To zero a robot joint, a technician screws a probe onto a small cartridge, whose sprung pin then drops into a V notch on the other side of the joint. This part holds the cartridge across the gap, on two joints of each arm: 3,000 a year.

Datum: the notch's centre, on the notched face; x points back across the joint.

- The cartridge has an M5 thread and stands over the notch. Its collar rests 11 mm above the face, and its pin then stops 2 mm above it.
- The notched link turns underneath, relative to this part. Its cast skin and paint may rise 1 mm, and it ends at x = 4 at most.
- The other link has a flat 1 mm below the notched face, from x = 5.5 to 19 and about 20 mm wide at its narrowest, next to the joint, with two M3 threads at x = 12.5, y = ±5.
- The forces are a hand's; the position must not shift when the probe is screwed on.
- Outdoor grime no, workshop dust yes.

What counts is that the cartridge stands square and at the right height, so I make one solid block and no bent sheet. It is 24 x 20 mm and 12 mm high, in 6061 aluminium, sawn from flat bar.

Its foot, from x = 5.5 to 18, sits on the flat at -1 mm. The nose reaches back over the joint, and its underside is milled up to +2 mm. That is level with the resting pin, so the pin is shielded, and the turning link still passes with 1 mm to spare.

The top face at 11 mm is the collar's seat. The M5 thread runs through the nose's full 9 mm, which holds the cartridge upright. Two M3 screws go through the foot, with heads sunk 5.5 mm so that they do not hinder the probe. They stand 10 mm apart, along the joint's gap, and resist the twist of screwing it on.

The part in OpenSCAD (millimetres):

```openscad
// Gauge holder.

$fn = 96;

CLEAR = 3.4;  // M3 screws
GAUGE_THREAD = 5;
GAUGE_SEAT = 11;
GAUGE_LIFT = 2;
// its foot lies one step under the notched face, its nose as high as the resting pin
HOLDER_X = [-6, 5.5, 18];
HOLDER_W = 20;
HOLDER_STEP = 1;
HOLDER_SCREWS = [[12.5, -5], [12.5, 5]];
HEAD_D = 6;
HEAD_FLOOR = 5.5;
eps = 0.01;

module bore(d, top, floor) {
    translate([0, 0, floor])
        cylinder(d = d, h = top - floor);
}

// The side profile, with the step under the nose.
module body() {
    rotate([90, 0, 0])
        linear_extrude(HOLDER_W, center = true)
            polygon([
                [HOLDER_X[0], GAUGE_LIFT],
                [HOLDER_X[1], GAUGE_LIFT],
                [HOLDER_X[1], -HOLDER_STEP],
                [HOLDER_X[2], -HOLDER_STEP],
                [HOLDER_X[2], GAUGE_SEAT],
                [HOLDER_X[0], GAUGE_SEAT]
            ]);
}

difference() {
    body();

    // zeroing cartridge
    bore(GAUGE_THREAD, GAUGE_SEAT + eps, HOLDER_STEP);

    for (p = HOLDER_SCREWS)
        translate(p) {
            // screw heads
            bore(HEAD_D, GAUGE_SEAT + eps, HEAD_FLOOR);
            // screws
            bore(CLEAR, HEAD_FLOOR + eps, -HOLDER_STEP - eps);
        }
}
```
